Design the output shaft of a small direct drive in a camera mount. Datum: the housing's front face, z rearward, in mm.

Bearings of 17 bore lie at z = 0 to 5 and 31 to 36. The front inner ring must slide, pushed by a wave washer (17.3 to 21.5 across, 1 thick as fitted) in front of it. The rear one is bonded. A 1 mm spacer and a 17 × 1 circlip follow. A magnet rotor at z = 8 to 29 and an encoder ring at 38.3 to 40 are bonded on. A circuit board starts at 40.5.

The driven link's face is at z = −6, with a recess 26 across and 4 deep, and four M3 screws on a 19.5 circle that reach 5 in. A plug of 10 × 4.2 must pass through the shaft. In one drive a loose 2 mm pin at z = 38.5, reaching out to radius 7.3, must turn with it. A hard landing bends the shaft with 11 N m. 180 a year.

The plug sets the bore: it measures 10.9 mm across its corners, so the shaft is hollow at 11.5 mm. Inside a 17 mm bearing that leaves 2.7 mm of wall. At the front journal 11 N m on 381 mm³ makes 29 MPa, so stress is no worry.

Wear is, because an inner ring slides on that journal. The shaft is therefore 7075-T6, harder than the common grades, and stays uncoated to keep its fits. Journals, head and circlip groove are turned in one chucking, so they run true. Behind the front journal the diameter drops by 0.02 mm, which makes room for the bonding film.

The head is 26 mm across and fills the link's recess. It is 9 mm thick, so M3 threads 6 mm deep stay blind. Its rear face stops 1 mm short of the bearing, the height of the compressed washer.

The shaft ends at z = 40, half a millimetre before the board. A slot in that end, 3 mm wide and 3.5 mm deep, takes the loose pin with play all round.

The model, in FreeCAD:

```python
"""Drive shaft."""

import math
import FreeCAD as App
import Part
from FreeCAD import Vector

M_PITCH = {2: 0.4, 2.5: 0.45, 3: 0.5, 4: 0.7, 5: 0.8, 6: 1}
HOUSING_L = 31
DRIVE_BEARING = (17, 26, 5)                 # 6803
WAVE_FITTED = 1
CLIP_SPACER = (17.1, 19.6, 1)               # keeps the circlip's lugs off the outer ring
COIL_Z = 8
HEAD_D = 26
HEAD_L = 10
HEAD_PCD = 19.5
SHAFT_BORE = 11.5
SHAFT_END = 40
FORK_W = 3
FORK_DEPTH = 3.5
Z = Vector(0, 0, 1)


def polar(r, angle):
    return r * math.cos(math.radians(angle)), r * math.sin(math.radians(angle))


def ring(pcd, z=0, count=4, start=45):
    """Points on a pitch circle about the z axis."""
    return [Vector(*polar(pcd / 2, start + 360 * k / count), z) for k in range(count)]


def chamfered(points):
    """A turned half section from corners (r, z) or (r, z, chamfer)."""
    out = []
    for k, p in enumerate(points):
        here = Vector(p[0], 0, p[1])
        if len(p) < 3:
            out.append(here)
            continue
        for q in (points[k - 1], points[(k + 1) % len(points)]):
            side = (Vector(q[0], 0, q[1]) - here).normalize()
            out.append(here + side * p[2])
    return out


def turned(section):
    return Part.Face(Part.makePolygon(section + section[:1])).revolve(Vector(0, 0, 0), Z, 360)


def drilled(shape, d, depth, places, along=-Z):
    return shape.cut([Part.makeCylinder(d / 2, depth, p, along) for p in places])


def tapped(shape, d, depth, places, along=-Z):
    """Blind threads, with three pitches of core hole beyond them."""
    shape = drilled(shape, d, depth, places, along)
    return drilled(shape, d - M_PITCH[d], depth + 3 * M_PITCH[d], places, along)


JOURNAL_R = (DRIVE_BEARING[0] - 0.01) / 2
BEARING_W = DRIVE_BEARING[2]
BEARING_TOP, BONDED_R = HOUSING_L + BEARING_W, (DRIVE_BEARING[0] - 0.03) / 2       # behind the front journal the shaft leaves a film for retaining compound
CLIP_Z, CLIP_GROOVE = BEARING_TOP + CLIP_SPACER[2], (-0.1, 1)       # the clip bears on its groove's upper flank
SHAFT = chamfered([(SHAFT_BORE / 2, -HEAD_L), (HEAD_D / 2 - 0.02, -HEAD_L, 0.4), (HEAD_D / 2 - 0.02, -WAVE_FITTED), (JOURNAL_R, -WAVE_FITTED), (JOURNAL_R, BEARING_W + 1), (BONDED_R, COIL_Z),
                   (BONDED_R, CLIP_Z + CLIP_GROOVE[0]), *[(8.1, CLIP_Z + z) for z in CLIP_GROOVE], (BONDED_R, CLIP_Z + CLIP_GROOVE[1]), (BONDED_R, SHAFT_END, 0.4), (SHAFT_BORE / 2, SHAFT_END)])

shaft = turned(SHAFT)
shaft = tapped(shaft, 3, 6, ring(HEAD_PCD, -HEAD_L), Z)
shaft = shaft.cut(Part.makeBox(FORK_W, HEAD_D / 2, FORK_DEPTH, Vector(-FORK_W / 2, -HEAD_D / 2, SHAFT_END - FORK_DEPTH)))

result = shaft.removeSplitter()
Part.show(result)
```
